All distances run along the brush axis from the outer face of a plain bush in the chassis wall; outboard is positive.
- Job: take power from a ring gear in the robot's wheel and turn one half of the brush.
- Ring gear: 96 internal teeth, module 1.5, 20°, from +1 to +9 mm. Its axis is 51 mm away. The wheel's web begins at +9.5 mm, but closes the ring's tooth spaces at +9 mm.
- Bush: 14.24 mm bore, 7.5 mm long.
- Brush core: its face is at −8 mm, with a hexagon socket 11 mm deep, which tapers from 11.73 mm across flats at the mouth to 11.5 mm at the bottom.
- A fixed-length 8 mm rod through the brush ends at +5 mm. This part turns on it and must keep it from sliding out.
- Torque: 0.3 N m at 74 rpm, 1.2 N m in a jam.
- Runs wet, in chlorinated or salt water with fine grit.
- 60,000 a year.

The centre distance fixes the teeth: 96 − 2 × 51 / 1.5 = 28. Acetal runs in water without grease and moulds accurately, so gear, journal and hexagon are one piece.

The teeth are 7 mm wide and stand 1 mm off the bush and 1 mm off the closed ends of the ring's tooth spaces, which takes up scatter in the chassis width. A recess leaves a 2.5 mm web and a 2.4 mm rim, so the wall stays even and the teeth shrink evenly.

The journal is 13.8 to 14 mm across. Inboard of it a hexagon 10.5 mm long enters the core with about 0.07 mm of interference, so there is no rattle when the brush reverses. Even round its 8.8 mm bore it sees only about 6 MPa in a jam.

The bore for the rod is blind. Its 2.5 mm floor stands 0.5 mm off the rod's end and keeps the rod in without a clip.

The model, in CadQuery:

```python
"""Brush gear. Its hexagon drives the outer brush core; its bore turns on the brush rod.
z points outboard; z = 0 is the inboard face of the teeth, 1 mm outboard of the bush's outer face."""

from math import acos, cos, degrees, pi, radians, sin, sqrt, tan
import cadquery as cq

WALL = 2.5
DEEP_DRAFT = 0.6  # degrees: deep walls
TRACK_Y = 143
MODULE = 1.5
GEAR_W = 8
PINION_W = 7
BRUSH_TEETH = 28
JOURNAL_D = 14
JOURNAL_L = 8.7


def polar(r, angle):
    return r * cos(radians(angle)), r * sin(radians(angle))


BRUSH_Y = 3
CORE_L = 65.5
ROD_D = 8
HEX_AF = 11.5
HEX_L = 11


def slope(angle):
    return tan(radians(angle))


def turned(*outline):
    """A solid of revolution about z from (r, z) corners."""
    return cq.Workplane("XZ").polyline(outline).close().revolve(360, (0, 0, 0), (0, 1, 0))


def post(d, root, tip, draft):
    """A round boss or core pin along z, d across at its tip."""
    return turned((0, root), (d / 2 + abs(tip - root) * slope(draft), root), (d / 2, tip), (0, tip))


def hexagon(flats, root, tip, draft):
    root_flats = flats + 2 * abs(tip - root) * slope(draft)
    return (
        cq.Workplane("XY", origin=(0, 0, tip))
        .polygon(6, 2 * flats / sqrt(3))
        .workplane(offset=root - tip)
        .polygon(6, 2 * root_flats / sqrt(3))
        .loft(ruled=True)
    )


def involute(teeth, addendum, dedendum):
    """The outline of a 20 degree spur gear with a tooth on +x."""
    pitch = MODULE * teeth / 2
    base, low, high = pitch * cos(radians(20)), pitch - dedendum * MODULE, pitch + addendum * MODULE
    middle = (base + high) / 2

    def unroll(r):
        a = acos(min(base / r, 1))
        return tan(a) - a

    def half(r):
        return degrees(pi * MODULE / 2 / (2 * pitch) + unroll(pitch) - unroll(r))

    profile = cq.Workplane("XY")
    for k in range(teeth):
        angle = 360 * k / teeth
        right = [polar(r, angle - half(r)) for r in (low, base, middle, high)]
        left = [polar(r, angle + half(r)) for r in (low, base, middle, high)]
        profile = profile.lineTo(*right[0]) if k else profile.moveTo(*right[0])
        profile = (
            profile.lineTo(*right[1])
            .threePointArc(right[2], right[3])
            .lineTo(*left[3])
            .threePointArc(left[2], left[1])
            .lineTo(*left[0])
        )
    return profile.close()


def spur_wheel(teeth):
    """Rim, web and journal of the gear."""
    root = MODULE * (teeth / 2 - 1.25)
    return (
        involute(teeth, 1, 1.25)
        .extrude(PINION_W)
        .cut(turned((JOURNAL_D / 2, WALL), (root - 2.4, WALL), (root - 2.2, GEAR_W), (JOURNAL_D / 2 - 0.2, GEAR_W)))
        .union(post(JOURNAL_D - 0.2, 0, -JOURNAL_L, DEEP_DRAFT))
    )


nose = BRUSH_Y + 2 * CORE_L - TRACK_Y
result = (
    spur_wheel(BRUSH_TEETH)
    .union(post(JOURNAL_D - 0.2, -JOURNAL_L, nose, 0))
    .union(hexagon(HEX_AF + 0.08, nose, nose - HEX_L + 0.5, DEEP_DRAFT))
    .cut(post(ROD_D + 0.3, nose - HEX_L, PINION_W - WALL, DEEP_DRAFT))
)
```
